- The moving half of a stop hinge at the left end of a desk's drop-down writing board. It swings 90 degrees and then holds the board level.
- Datum: the pivot axis, with the board open.
- Board: pine, 20 mm thick, its top level with the pivot. It reaches 196 mm forwards and 21 mm back, and its grain runs left to right. Behind the pivot its top is cut down by 9.5 mm.
- The fixed half is 8 mm thick, flush with the board's end, and has a 4 mm slot between two 2 mm prongs. A 6 mm pin crosses it. The slot also holds a 0.5 mm friction washer on the inner side. The fixed half rises backwards at 38 degrees; the slot's closed end is square to that slope, 12 mm from the pivot, and the prongs are rounded to 7 mm about the pivot.
- Each prong has a stop face 9 mm below the pivot, from 12 to 21 mm behind it.
- Load: 200 N down on the board's front corner, all on this hinge.
- Room: a catch lies in the board from 160 mm forwards. Nothing may stand below the board.
- Indoors; 120 a year.

The load makes 200 x 0.196 = 39 N m at the pivot. Screws in the board's end grain shouldn't carry that alone, so the strap is an angle whose flange lies under the open board.

The flange is 35 mm wide, 3 mm thick and reaches 112 mm forwards. The board presses on its far end with about 200 x 175.5 / 91.5 = 384 N. Two screws near the pivot, in side grain, hold down the remaining 184 N. Two more go into the board's end.

An 8 mm web stiffens the flange. Behind the pivot it forms a heel, milled on both faces to leave a 3.25 mm tongue for the slot. The shoulders of these laps meet the stop faces. Where the laps thin the section, bending gives roughly 105 MPa.

The angle, web and knuckle would waste much solid bar, so the strap is investment cast in steel with a fillet in the angle. The eye, screw holes and laps are machined afterwards, and it is painted.

The part in CadQuery (millimetres):

```python
"""Left strap, drawn with the board (the fall) shut and upright.

x = 0 is the board's middle and y = 0 its outer face, which lies below when open. The pivot is at y = 20, z = 0,
and z points forwards when the board is open.
"""

from math import cos, radians, sin
import cadquery as cq

FIT = 0.2  # the web is so much lower than its slot in the board is deep
CORNER = 3.5  # the strap's corners, rounded like those of its routed slots in the board
BOARD = 20
OPENING = 465
GAP = 1
FACE = OPENING - GAP
FLOOR = 22
HEEL = FLOOR - GAP
FLOOR_LIP = 9
PLATE, KNUCKLE = 8, 7  # the arms of the hinges are as thick as their knuckles
FORK = 4
FORK_PLAY = 0.25
PRONG = (PLATE - FORK) / 2
WASHER_T = 0.5
OUTER_LAP, INNER_LAP = PRONG + FORK_PLAY, PRONG + WASHER_T
PIVOT = 6
STRAP_ROOT = 14
STRAP_L = 105
STRAP_LET = 16
STRAP_SCREWS = (20, 94)
FLANGE_W, FLANGE_T, FLANGE_L, FLANGE_SCREW_X, FLANGE_SCREWS = 35, 3, 112, FACE - 27, (11, 30)  # under the open fall
CHEEK_ANGLE = 38


def span(width, middle=0):
    return middle - width / 2, middle + width / 2


def block(x, y, z):
    """A box between three pairs of coordinates."""
    size = [abs(b - a) for a, b in (x, y, z)]
    return cq.Workplane(origin=(min(x), min(y), min(z))).box(*size, centered=False)


def recess(axis, x, y, z, corner=CORNER):
    """A routed recess: the cutter stands along the axis and leaves round corners."""
    return block(x, y, z).edges("|" + axis).fillet(corner)


def countersinks(body, plane, places, screw, deeper=0):
    return (
        body.copyWorkplane(plane)
        .pushPoints(places)
        .cskHole(screw + 0.5, 2 * (screw + 0.1 + deeper), 90)
    )


STRAP_HOLES = [(BOARD / 2, z) for z in STRAP_SCREWS]
FLANGE_HOLES = [(FLANGE_SCREW_X, z) for z in FLANGE_SCREWS]


def strap_blank():
    """An angle: the open fall lies on the far end of the flange, and screws in side grain hold it down at the near end."""
    web = (BOARD + KNUCKLE * sin(radians(CHEEK_ANGLE)), -KNUCKLE * cos(radians(CHEEK_ANGLE)))
    side = cq.Workplane("YZ", origin=(FACE, 0, 0))
    blank = cq.Workplane()
    for width, height, length in ((PLATE, BOARD, (0, STRAP_ROOT)), (PLATE, STRAP_LET - FIT, (0, STRAP_L)), (FLANGE_W, FLANGE_T, (-HEEL, FLANGE_L))):
        bar = block((FACE - width, FACE), (0, height), length)
        bar = bar.edges("|Y").edges("<X and >Z").fillet(CORNER)
        blank = blank.union(bar) if blank.objects else bar
    cheek = (
        side.polyline([(0, -HEEL), (BOARD - FLOOR_LIP, -HEEL), web, (BOARD, 0), (0, 0)])
        .close()
        .extrude(-PLATE)
    )
    knuckle = side.moveTo(BOARD, 0).circle(KNUCKLE).extrude(-PLATE)
    # Where a strap's arm meets its flange, seen from the front.
    flange_corner = cq.selectors.BoxSelector(
        (FACE - PLATE - 0.5, FLANGE_T - 0.01, 0.5 - HEEL),
        (FACE - 0.5, FLANGE_T + 0.01, STRAP_L + 0.5),
    )
    return blank.union(cheek).union(knuckle).edges(flange_corner).fillet(1)


def make_right_strap():
    strap = strap_blank()
    for x, lap in ((FACE, OUTER_LAP), (FACE - PLATE, INNER_LAP)):  # the shoulders of the laps meet the stop faces of the fixed half
        strap = strap.cut(recess("X", span(2 * lap, x), (BOARD - FLOOR_LIP, 2 * BOARD), (-2 * HEEL, FLOOR_LIP), KNUCKLE))
    side = cq.Workplane("YZ", origin=(FACE, 0, 0))
    strap = strap.copyWorkplane(side).pushPoints([(BOARD, 0)]).hole(PIVOT)
    strap = countersinks(strap, side, STRAP_HOLES, 3.5)
    return countersinks(strap, cq.Workplane("XZ"), FLANGE_HOLES, 3.5)


result = make_right_strap().mirror("YZ")
```
